A drone's payload plate hangs from an inner metal frame, with the plastic belly in between. From the plate's upper face, the belly's outside lies at 6 mm and its inside at 8.5 mm, and the frame's foot has its underside at 10 mm. An M5 bolt runs up through all of them. The foot's flat extends only 6.5 mm outward from the bolt before it bends up. The belly has a 19 mm hole here; it must be carried from below but never clamped, and needs 1.5 mm to move sideways. Eight of these share 690 N of payload pull in flight and 720 N of push in a hard landing. That makes 2,400 a year, for outdoor use.

The bolt must clamp metal only, so the spacer is a solid column from plate to foot, 10 mm long, turned in 6061 with a 5.5 mm bore.

Its neck is 16 mm across. That reaches past the end of the foot's flat, so the foot is backed right up to its bend and can't flex over a narrow washer. It also leaves the belly its 1.5 mm all round in the 19 mm hole.

A 24 mm flange, 1.5 mm thick, has its top at 6 mm. The belly rests on it with a ring 2.5 mm wide, while 1.5 mm stays free above the belly. Each landing share is 90 N over about 157 mm2 of end face, well under 1 MPa. The bolt's preload squeezes the column far harder: some 5 kN in a well tightened M5 makes about 32 MPa, but 6061-T6 yields only at about 275 MPa. Strength decides nothing here; the steps do. Both ends are faced so that the column stands square.

The model, in build123d:

```python
"""Belly spacer. Its neck passes the belly, so that the bolt clamps metal only, and bears on the frame's foot right up to the bend."""

from build123d import *

CLEAR = {2.5: 2.9, 3: 3.4, 4: 4.5, 5: 5.5, 6: 6.6}  # clearance holes
BODY_WALL = 2.5
BELLY_Z = 476
FLOOR_Z = BELLY_Z + BODY_WALL
SHELL_ROOM = 1.5
WEB_Z = FLOOR_Z + SHELL_ROOM
HOOP_Z = 453
JAW = (10, 42, 12.5)
JAW_GAP = 0.5
PLATE_Z, PLATE_T = HOOP_Z + JAW[2] + JAW_GAP, 4
BELLY_NECK, BELLY_FLANGE = 16, (24, 1.5)  # a belly spacer, and the flange on which the shell rests


def chamfered(outline):
    points = []
    for before, (d, z, *edge), after in zip(outline[-1:] + outline, outline, outline[1:] + outline):
        corner = Vector(d / 2, z)
        ways = [(Vector(p[0] / 2, p[1]) - corner).normalized() for p in (before, after)]
        points += [corner + way * edge[0] for way in ways] if edge else [corner]
    return [(p.X, p.Y) for p in points]


def half_section(outline):
    return Face(Wire.make_polygon([(r, 0, z) for r, z in chamfered(outline)]))


BELLY_GAP, SPACER_L = BELLY_Z - PLATE_Z - PLATE_T, WEB_Z - PLATE_Z - PLATE_T
SPACER = [(CLEAR[5], 0, 0.3), (BELLY_NECK, 0, 0.3), (BELLY_NECK, BELLY_GAP - BELLY_FLANGE[1]), (BELLY_FLANGE[0], BELLY_GAP - BELLY_FLANGE[1]), (BELLY_FLANGE[0], BELLY_GAP),
          (BELLY_NECK, BELLY_GAP), (BELLY_NECK, SPACER_L, 0.3), (CLEAR[5], SPACER_L, 0.3)]
outline = SPACER

with BuildPart() as piece:
    revolve(half_section(outline), Axis.Z)

result = piece.part
```
